- Two jobs on a robot joint's motor shaft: clamp the stack of brake hub, spacer and bearing, and carry the encoder's magnet ring.
- Datum: the brake hub's rear face, z = 0, rear positive.
- Shaft: M16 × 0.5 thread, ending at z = 3.0.
- Magnet ring: 28 × 21 × 2.5, sintered and brittle. Its field must not be disturbed.
- Brake's fixed end plate: rear face at z = −0.3, bore Ø23.2. Encoder board: underside at z = 4.2. The magnet needs at least 0.8 mm to each.
- Tightened from the rear, with no room for a spanner at the side.
- Up to 5,960 rpm; warms by about 60 K.
- 1,500 needed yearly.

One nut that also carries the magnet saves the height of a separate holder. It is 3 mm long, six turns of the fine thread. A flange of Ø22.4 × 0.9 mm supports the ring, which then turns from z = 0.9 to 3.4: 1.2 mm over the brake's plate and 0.8 mm under the board. The flange is smaller than the plate's bore, so the two can't rub.

The ring's seat is Ø20.7, which leaves 0.15 mm all round for soft adhesive. Steel of that size grows by 20.7 × 17 × 10⁻⁶ × 60 = 0.02 mm, and the soft layer takes this up instead of the brittle ring.

303 stainless is nearly non-magnetic, holds a fine thread and turns well from bar. Two Ø1.2 holes on Ø18.5 take a pin wrench from the rear.

CAD program (CadQuery, mm):

```python
"""Encoder hub. Carries the magnet ring, and is the nut that clamps brake hub, spacer and rear bearing."""

import cadquery as cq

EDGE = 0.2  # broken edges and seams
NUT_THREAD_D = 16
NUT_L = 3
NUT_FLANGE_D, NUT_FLANGE_T = 22.4, 0.9  # smaller than the brake's bore
MAGNET_BORE_D = 21
MAGNET_BOND = 0.3  # gap on the diameter for elastic glue, which keeps the warm hub's growth from the brittle ring
PIN_HOLE_D, PIN_HOLE_PCD = 1.2, 18.5  # for a pin wrench

hub = (
    cq.Workplane("XY")
    .circle(NUT_FLANGE_D / 2)
    .extrude(NUT_FLANGE_T)
    .faces("<Z").edges().chamfer(EDGE)
    .faces(">Z").workplane()
    .circle((MAGNET_BORE_D - MAGNET_BOND) / 2)
    .extrude(NUT_L - NUT_FLANGE_T)
    .faces(">Z").edges().chamfer(EDGE)
    .faces(">Z").workplane()
    .hole(NUT_THREAD_D)
    .faces(">Z").workplane()
    .polarArray(PIN_HOLE_PCD / 2, 0, 360, 2)
    .hole(PIN_HOLE_D)
)

result = hub
```
